A palletizing arm stands on four welded legs, and this part spreads one leg's load on a concrete floor and takes an M16 floor anchor; 1200 are needed a year. From the leg's axis, the leg is a square tube of 66.7 mm, and a gusset 9.5 mm thick and 100 mm long stands on the middle of each of its two outer faces; all three are welded on, and the part may reach 190 mm outward from that axis. In the hardest brake stop of the arm the anchor holds the foot down with about 7 kN, and in a crash briefly with about twice that, indoors in a dry, dusty hall.

The foot is a flat plate that must weld well, so I laser-cut it from 9.53 mm S235, tumble it to break the edges and paint it with the stand. It is 175 mm square. That leaves 6 mm inside the leg for a weld and 2 mm beyond the gussets' ends.

Two 18 mm holes lie in the outer corner, one nearer each gusset, so the anchor can move if the drill meets reinforcement. Each is 54 mm from its gusset. As a plain cantilever from that gusset, 7 kN × 54 mm over 102 mm of plate gives 240 MPa, about the yield of S235. The leg and the other gusset share the load, but this is to be tested, and a second anchor in the other hole would halve it. A crash may bend the plate, which must then be checked. There is also a 10 mm hole in the outer corner.

CAD program (CadQuery, mm):

```python
"""Foot. The origin is the middle of its underside; the leg's axis stands at X = Y = -48.2, and +X and +Y point outward.
ANCHOR_AT and JACK_HOLE_AT are measured from the middle of the four-legged stand, which is STAND wide."""

import cadquery as cq

STAND = 620
LEG = 66.675
FOOT_THICK = 9.53
FOOT = 175
ANCHOR_AT, JACK_HOLE_AT = (385, 335), (392, 392)


FOOT_MIDDLE = STAND / 2 - LEG - 6 + FOOT / 2


def make_foot():
    return (
        cq.Workplane("XY")
        .rect(FOOT, FOOT)
        .extrude(FOOT_THICK)
        .edges("|Z")
        .fillet(4)
        .workplane(origin=(0, 0, 0))
        .pushPoints([(x - FOOT_MIDDLE, y - FOOT_MIDDLE) for x, y in (ANCHOR_AT, ANCHOR_AT[::-1])])
        .circle(9)
        .cutThruAll()
        .pushPoints([(JACK_HOLE_AT[0] - FOOT_MIDDLE, JACK_HOLE_AT[1] - FOOT_MIDDLE)])
        .circle(5)
        .cutThruAll()
    )


result = make_foot()
```
